A differential's housing turns in a thin bearing, and its hollow neck ends inside that bearing. This pulley continues the neck outside and takes power off it.

- Bearing 25 bore x 4 wide; outer face z = 0. Its inner ring is 27.6 across and turns with the housing.
- The neck ends at z = -1.7. It has three keyways, 5.3 wide and 4 deep, reaching 10.8 from the axis, and between them three pilot holes for 2.5 mm thread-forming screws on an 8.6 radius.
- The pulley must also clamp the inner ring against the housing.
- A spacer, 11 across, runs through the middle at another speed.
- Belt: 3 mm pitch (3GT), 6 wide, 261 long, to 50 teeth at 72 fixed centres; reduction 50:27; centred near z = 5.8.
- Belt force up to 113 N, torque 1.5 N m.
- Another pulley begins at z = 13.3.
- Four a year.

The shaft inside turns at another speed, so the drive has to come from the neck. Three keys carry it, each 5.3 wide and reaching 3.6 into the keyways. At a mean radius of 8.2 they take about 60 N each, under 4 MPa, and leave the screws to clamp only. For that they must fit without play: keys 5 wide, with 0.15 on each side, touch only after the pulley has slipped 0.12 at the screws' radius, and the screws have just 0.1 in their 2.7 holes, so they would take the torque first. The keys are therefore printed as wide as the keyways, and filed to a push fit in them.

A 24.9 pilot, 1.5 long, centres the pulley in the bearing. It stops 0.2 short of the neck, so the three screws pull the 27 mm land onto the inner ring and grip it.

The 27-tooth track is 25.1 across, made 0.1 over size to help preload a belt without a tensioner, and the flanges are 27.4. An 11.8 bore clears the spacer. Between bore and tooth grooves there is just room for the screws, with about 1.4 of wall on each side. The part is therefore printed solid in PLA, pilot up, with fine layers. The heads are countersunk into the top at z = 10.5. There they leave only 0.35 to the bore, which widens to 1.4 a millimetre down; whatever prints ragged on that edge is trimmed off, as the spacer turns 0.4 away.

The model, in CadQuery:

```python
"""Low gear pulley."""

import math
import cadquery as cq

CHAMFER = 0.3
FORMING_CLEAR = 2.7
FORMING_HEAD = 4.7
SLEEVE_BORE = 11.8
BEARING_W = 4
NECK_D = 25
NECK_LAND_D = 27
# GT3 belt
PITCH = 3
OVER_TIPS = 0.381
GROOVE_D = 2
GROOVE_DEPTH = 1.2
TRACK = 7
PULLEY_FLANGE = 1.5
FLANGE_RIM = 0.7
PULLEY_W = TRACK + 2 * PULLEY_FLANGE
OVERSIZE = 0.1  # on the diameter
TEETH = 27
FLANGE_D = 27.4
DRUM_GAP = 0.5
NECK_L = 2.3
NECK_PILOT = 1.5
NECK_SCREWS = 3
NECK_SCREW_R = 8.6
KEY_W = 5.3  # as wide as the keyways; filed to a push fit, so that the screws only clamp
KEY_R = 10.5
KEY_H = 3.6

TIP_R = TEETH * PITCH / (2 * math.pi) - OVER_TIPS + OVERSIZE / 2


def track(z):
    """The (radius, z) outline of a pulley from z up: flange, toothed track, flange."""
    rim = FLANGE_D / 2
    low, high = z + PULLEY_FLANGE, z + PULLEY_FLANGE + TRACK
    return [(rim, z), (rim, z + FLANGE_RIM), (TIP_R, low), (TIP_R, high), (rim, z + PULLEY_W - FLANGE_RIM), (rim, z + PULLEY_W)]


def belt_grooves(z):
    """The grooves of a toothed track that begins at z."""
    return (
        cq.Workplane("XY", origin=(0, 0, z))
        .polarArray(TIP_R - GROOVE_DEPTH + GROOVE_D / 2, 180 / TEETH, 360, TEETH)
        .circle(GROOVE_D / 2)
        .extrude(TRACK)
    )


def keys(z0, z1):
    """The three keys between a neck's screws, from z0 up to z1."""
    key = cq.Workplane("XY", origin=(0, 0, z0)).box(KEY_R, KEY_W, z1 - z0, centered=(False, True, False))
    first, second, third = [
        key.rotate((0, 0, 0), (0, 0, 1), (180 + 360 * k) / NECK_SCREWS) for k in range(NECK_SCREWS)
    ]
    return first.union(second).union(third)


def neck_pilot():
    """The (radius, z) outline of what enters a neck bearing; z = 0 is the bearing's outer face."""
    r = NECK_D / 2 - 0.05
    return [(0, -NECK_PILOT), (r - CHAMFER, -NECK_PILOT), (r, CHAMFER - NECK_PILOT), (r, 0), (NECK_LAND_D / 2, 0), (NECK_LAND_D / 2, DRUM_GAP)]


KEY_END = NECK_L - BEARING_W - KEY_H

top = DRUM_GAP + PULLEY_W
body = (
    cq.Workplane("XZ")
    .polyline([*neck_pilot(), *track(DRUM_GAP), (0, top)])
    .close()
    .revolve(360, (0, 0, 0), (0, 1, 0))
)
body = body.union(keys(KEY_END, -NECK_PILOT).faces("<Z").edges().chamfer(0.4))

# sleeve bore and countersunk neck screws
bore = cq.Workplane("XY", origin=(0, 0, KEY_END)).circle(SLEEVE_BORE / 2).extrude(top - KEY_END)
body = (
    body.cut(bore)
    .copyWorkplane(cq.Workplane("XY", origin=(0, 0, top)))
    .polarArray(NECK_SCREW_R, 0, 360, NECK_SCREWS)
    .cskHole(FORMING_CLEAR, FORMING_HEAD, 90)
)

result = body.cut(belt_grooves(DRUM_GAP + PULLEY_FLANGE))
```
